As a spindle shaft warms it grows about 0.12 mm, and at each tool change it drops 0.15 mm. The rear bearings must follow both movements without losing radial guidance. You are designing the sleeve that carries them.

Z 0 is the lower end of a hardened liner, bore 78.000 to 78.008, 33 mm long. Two bearings, 68 mm outside, occupy Z 4 to 34, and their outer rings must be pushed upward. Eight springs on a 100 mm circle supply 800 N and end at Z 34. A 4 mm pin at radius 50 on +X reaches Z 37 and must stop rotation. The surrounding recess is 110 mm across, with its ceiling at Z 41. The inner rings turn at 24,000 rpm and are about 49 mm across at the lower face. Radial load is 550 N. 400 a year.

It has to slide by hundredths yet hold the shaft radially, so fit and hardness decide the part. I turn it from 16MnCr5, case-harden it, and grind the outside, bearing seat and shoulder.

The outside is 77.988 mm, with 0.008 mm of tolerance downward. In its liner that gives 0.012 to 0.028 mm of play, enough to slide freely. The wall around the 68 mm seat is 5 mm.

A 4 mm thick lip at the bottom, bored to 62 mm, lifts the outer rings and stays clear of the turning inner ones. At the top a 108 mm flange, 5 mm thick, spreads over the eight springs. Its underside is at Z 34, 1 mm above the liner, so the 0.15 mm drop never bottoms out. A 4.5 mm hole over the 4 mm pin stops rotation without hindering the slide.

The part in FreeCAD (millimetres):

```python
"""Bearing sleeve."""

import FreeCAD as App
import Part
from FreeCAD import Vector
import math

SLEEVE_D = 78
SLEEVE_PLAY = 0.012
SLEEVE_PIN = Vector(50, 0, 39)
SLEEVE_FLANGE = 34
SLEEVE_FIT = [((SLEEVE_D - SLEEVE_PLAY) / 2, 0, 0.5), ((SLEEVE_D - SLEEVE_PLAY) / 2, SLEEVE_FLANGE)]
SLEEVE_SEAT = [(34, 4), (34, 39, 0.5)]


def chamfered(chain, side):
    """The corners of an outside (side 1) or a bore (side -1), with the chamfers worked in."""
    ends = [(chain[0][0] - side, chain[0][1]), *chain, (chain[-1][0] - side, chain[-1][1])]
    points = []
    for before, (r, z, *size), after in zip(ends, chain, ends[2:]):
        for to_r, to_z, *_ in (before, after) if size else ():
            share = size[0] / math.dist((r, z), (to_r, to_z))
            points.append(Vector(r + (to_r - r) * share, 0, z + (to_z - z) * share))
        if not size:
            points.append(Vector(r, 0, z))
    return points


def turned(outside, inside):
    points = chamfered(outside, 1) + chamfered(inside, -1)[::-1]
    profile = Part.Face(Part.makePolygon(points + points[:1]))
    return profile.revolve(Vector(0, 0, 0), Vector(0, 0, 1), 360)


outside = [*SLEEVE_FIT, (54, SLEEVE_FLANGE, 0.3), (54, 39, 0.3)]
inside = [(31, 0), (31, 4), *SLEEVE_SEAT]
body = turned(outside, inside)

sleeve_pin = Part.makeCylinder(4.5 / 2, 5, SLEEVE_PIN, Vector(0, 0, -1))

result = body.cut(sleeve_pin)
Part.show(result)
```
